170 of these sheets make the 85 mm stator stack of a ten-pole servo motor, 3.4 million sheets a year. All sizes are from the motor's axis: the stack is shrunk into a 92 mm aluminium bore, where a 4 mm dowel stands 1.5 mm inward; a rotor of 52.5 mm turns inside it; and twelve caps at each end, one on each tooth, locate by 2.44 mm pegs at 42 mm radius. Each tooth takes a coil of 50 turns of 0.8 mm wire, laid by a needle that needs a 2.4 mm lane between slot liners of 0.25 mm film. A tooth carries up to 0.87 mWb and the ring behind it 0.45 mWb, reversing at 250 to 417 Hz, and the housing runs 65 K above room temperature.

Flux that alternates at up to 417 Hz rules out plain steel, so the sheet is M400-50A, 0.5 mm thick, with an insulating phosphate coat. Millions of flat, identical pieces call for a progressive die.

Parallel teeth 7.5 mm wide run at 0.87 mWb / (7.5 x 85 mm²) = 1.37 T. The ring behind the slots is 4.1 mm at its thinnest and runs at 1.3 T. Both stay below saturation and leave the rest to copper. At its root a tooth's flux passes the peg hole through two necks of 2.88 mm, at 0.87 mWb / (2 x 2.88 x 85 mm²) = 1.78 T: past the steel's knee, but short of its saturation near 2 T, and for a few millimetres only.

The slot mouth is 3 mm: less two films of 0.25 mm, it passes the needle's 2.4 mm. The 54 mm bore leaves 0.75 mm to the rotor. The outside is 92.1 mm, so 0.1 mm of shrink fit; heat takes 0.07 mm of it, and the notch for the dowel then carries the torque. The notch is 4.2 mm wide, lies behind a tooth, 4.3 mm from the slots and 1.15 mm from that tooth's peg hole, and clears the dowel's tip by 0.1 mm. Peg holes are 2.5 mm.

The model, in FreeCAD:

```python
"""Stator lamination."""

from math import cos, radians, sin, tan

import FreeCAD as App
import Part
from FreeCAD import Vector

STATOR_BORE = 92
PIN_D = 4
PIN_REACH = 1.5
SHEET_T = 0.5
TEETH, TOOTH_W, AIR_BORE = 12, 7.5, 54
HALF_PITCH = 180 / TEETH
SLOT_IN, SLOT_OUT, SLOT_MOUTH = 28.6, 40.7, 3  # SLOT_OUT counts along the tooth, to which the slot's back is square
SLOT_R, SLOT_BACK_R, SLOT_LIP_R = 0.55, 6, 0.3
PEG_R = 42
PEG_D = 2.5
SHRINK_FIT = 0.1  # the hot housing gives back 0.07 of it
KEY_NOTCH_W, KEY_NOTCH_R = PIN_D + 0.2, STATOR_BORE / 2 - PIN_REACH - 0.1
Z = Vector(0, 0, 1)


def polar(radius, angle):
    return radius * cos(radians(angle)), radius * sin(radians(angle))


def outline(corners):
    """A polygon of (u, v) or (u, v, corner radius)."""
    points = [Vector(c[0], c[1], 0) for c in corners]
    bends = []
    for i, corner in enumerate(corners):
        point = points[i]
        if len(corner) == 2:
            bends.append([point])
            continue
        radius = corner[2]
        back = (points[i - 1] - point).normalize()
        ahead = (points[(i + 1) % len(points)] - point).normalize()
        half = back.getAngle(ahead) / 2
        inward = (back + ahead).normalize()
        bends.append([point + back * (radius / tan(half)),
                      point + inward * (radius / sin(half) - radius),
                      point + ahead * (radius / tan(half))])
    edges = []
    for i, bend in enumerate(bends):
        edges.append(Part.LineSegment(bends[i - 1][-1], bend[0]).toShape())
        if len(bend) == 3:
            edges.append(Part.Arc(*bend).toShape())
    return Part.Face(Part.Wire(edges))


def slot_corners(start, inset=0):
    """A slot that lies along y, from that height in its mouth round to the other lip."""
    lip, floor, flank, back = SLOT_MOUTH / 2 - inset, SLOT_IN + inset, TOOTH_W / 2 + inset, SLOT_OUT - inset
    c, s = polar(1, HALF_PITCH)
    right = [(lip, start), (lip, floor, SLOT_LIP_R + inset), ((floor * s - flank) / c, floor, SLOT_R - inset),
             (back * s - flank * c, back * c + flank * s, SLOT_R - inset)]
    return [*right, (0, back / c, SLOT_BACK_R - inset), *[(-corner[0], *corner[1:]) for corner in right[::-1]]]


def slot_outline():
    return outline(slot_corners(AIR_BORE / 2 - 1))


def key_notch():
    side, top = KEY_NOTCH_W / 2, KEY_NOTCH_R + PIN_REACH + 0.5
    return outline([(-side, KEY_NOTCH_R, 0.25), (side, KEY_NOTCH_R, 0.25), (side, top, 0.25), (-side, top, 0.25)])


# The seams of both cylinders lie where the notch and a slot mouth cut them away
disc = Part.makeCylinder((STATOR_BORE + SHRINK_FIT) / 2, SHEET_T).rotated(Vector(), Z, 90)
bore = Part.makeCylinder(AIR_BORE / 2, SHEET_T).rotated(Vector(), Z, HALF_PITCH)
sheet = disc.cut(bore)

slot = slot_outline().extrude(Z * SHEET_T)
cutters = [key_notch().extrude(Z * SHEET_T)]
for i in range(TEETH):
    angle = i * 360 / TEETH
    cutters.append(slot.rotated(Vector(), Z, HALF_PITCH + angle))
    cutters.append(Part.makeCylinder(PEG_D / 2, SHEET_T, Vector(*polar(PEG_R, angle), 0)))

result = sheet.cut(cutters)
Part.show(result)
```
